- The stem carries filtered water from a vacuum filter holder down into a suction flask. Through a rubber stopper it also holds the whole holder upright, up to 1.43 kg with 500 ml of water in the funnel.
- Datum: the lower face of the stub under the holder's base. The stub is 316 stainless, 10 mm outside and 8 mm inside, cut square.
- Stopper: No. 8 rubber with a 9.5 mm hole. Its top sits 8 to 32 mm below the datum, depending on how far the user pushes.
- The whole outlet mouth must lie at least 60 mm below the stopper's top, clear of the flask's side arm. Drops should leave from one point.

- Pushing into the stopper takes up to about 35 N along the axis.
- It meets water samples, ethanol, 71 kPa of vacuum and steam at 121 °C. No glue, thread or crevice may touch the sample.
- 2,000 a year.

The stub and the stopper both suit a stock size, 10 mm tube with a 1 mm wall, so the stem is sawn from 316 tube and needs no machining along its length. In the 9.5 mm hole it stretches the rubber by 0.5 mm, which grips and seals.

The upper end is cut square and butt welded to the stub. The two sections match, so the 8 mm bore runs through without a step, and there is no overlap to trap liquid.

The lower end is cut 40° from square, so drops run to its lowest point. The slant lifts the far side of the mouth by 10 × tan 40° = 8.4 mm, and the length has to allow for that. At 102 mm long, the mouth's highest edge is 93.6 mm below the datum. With the stopper at its lowest, 61.6 mm remains.

The push hardly loads the wall: 35 N on 28 mm² of steel is about 1.2 MPa.

CAD program (FreeCAD, mm):

```python
"""Stem. z = 0 is its lowest point and z points up; the square upper end, at z = 102, meets the stub's lower face, the brief's datum."""

from math import radians, tan

import FreeCAD as App
import Part
from FreeCAD import Vector

FACE_Z = 180
BASE_H = 74
STUB_H = 4
STEM_D, STEM_WALL, STEM_SLANT = 10, 1, 40  # for a No. 8 stopper with a 9.5 mm hole
STEM_TOP, STEM_BORE = FACE_Z - BASE_H - STUB_H, STEM_D - 2 * STEM_WALL
STEM_CUT = STEM_D / 2 * tan(radians(STEM_SLANT))

# the tube starts 1 mm low, so that the slanted cut forms its whole lower end
stem = Part.makeCylinder(STEM_D / 2, STEM_TOP + 1, Vector(0, 0, -1))
stem = stem.cut(Part.makeCylinder(STEM_BORE / 2, STEM_TOP + 3, Vector(0, 0, -2)))

wedge = Part.Face(Part.makePolygon([
    Vector(-STEM_D, -STEM_D, 3 * STEM_CUT),
    Vector(-STEM_D, STEM_D, -STEM_CUT),
    Vector(-STEM_D, -STEM_D, -STEM_CUT),
    Vector(-STEM_D, -STEM_D, 3 * STEM_CUT),
])).extrude(Vector(2 * STEM_D, 0, 0))
stem = stem.cut(wedge)

result = stem
Part.show(result)
```
